- The protective earth contact of a 200 V motor, from the cable's plug to the aluminium frame.
- Datum: axis of an M2.5 screw, on the floor of a pocket in the frame; z up.
- Pocket: x -5.9 to 2.7, y ±2.9, corners of 2.7 mm radius, 1.4 mm deep.
- A spring lock washer, 5.1 mm across, lies under the screw's head.
- The plug grips a flat contact 2.4 mm wide (along y) and 0.4 mm thick, centred at x -3.2, y -1.6.
- A plastic socket comes down over it afterwards, with a slot of 1 × 3 mm at that point. Its rim is at z 8.4, and the contact must stay below it.
- The live contacts end at z 7.8. Earth must touch before them and part after them.
- It carries current only in a fault. 30,000 are needed a year.

Earth should have no joint between plug and frame apart from its screw, so this is one strip of 0.4 mm brass, blanked, bent up once and gilt. The strip's thickness is what the plug grips.

The upright ends at 8.1 mm, 0.3 mm above the live contacts and 0.3 mm below the socket's rim. Its top is chamfered to enter the plug.

The foot is 5.6 mm wide in a 5.8 mm pocket, so tightening the screw can't swing the blade out of line with its slot. Its far end is rounded to follow the pocket's corners. The hole is 2.7 mm for the M2.5 screw.

The bend has an inside radius of 0.4 mm, equal to the thickness, which brass takes without cracking. It starts 2.6 mm from the screw's axis, just outside the 2.55 mm radius of the lock washer, so the washer lies flat.

CAD program (CadQuery, mm):

```python
"""Earth blade.  Origin: under the screw."""

import cadquery as cq

LEAD_IN = 0.3
ROWS = (-5, 1)
BLADE_PITCH, BLADE_T, BLADE_W, BLADE_TOP = 3, 0.4, 2.4, 6.4
EARTH_XY, EARTH_LEADS_BY, EARTH_FOOT, EARTH_HOLE, EARTH_BEND_R = (7.7, 2.6), 0.3, (5.1, 5.6, 2.6), 2.7, 0.4  # earth makes first and breaks last
EARTH_POCKET = (8.6, 5.8, 1.4)
BLADE_POINTS = [((k - 1.5) * BLADE_PITCH, y) for y in ROWS for k in range(4)]  # four spares, U, V, W, earth
EARTH_BLADE_XY = tuple(a - b for a, b in zip(BLADE_POINTS[7], EARTH_XY))
EARTH_BLADE_H = EARTH_POCKET[2] + BLADE_TOP + EARTH_LEADS_BY

(x, y), (length, width, r), t = EARTH_BLADE_XY, EARTH_FOOT, BLADE_T

leg = (
    cq.Workplane("XZ", origin=(0, y, 0))
    .moveTo(r - length, 0)
    .lineTo(x + t / 2 + EARTH_BEND_R, 0)
    .tangentArcPoint((x - t / 2, t + EARTH_BEND_R), relative=False)
    .lineTo(x - t / 2, EARTH_BLADE_H)
    .lineTo(x + t / 2, EARTH_BLADE_H)
    .lineTo(x + t / 2, t + EARTH_BEND_R)
    .tangentArcPoint((x + t / 2 + EARTH_BEND_R, t), relative=False)
    .lineTo(r - length, t)
    .close()
    .extrude(BLADE_W / 2, both=True)
    .faces(">Z").edges("|X").chamfer(LEAD_IN)
)

foot = (
    cq.Workplane("XY")
    .center(r - length / 2, 0)
    .rect(length, width)
    .extrude(t)
    .edges("|Z and >X").fillet(r)
    .faces(">Z").workplane(origin=(0, 0, 0))
    .hole(EARTH_HOLE)
)

result = leg.union(foot)
```
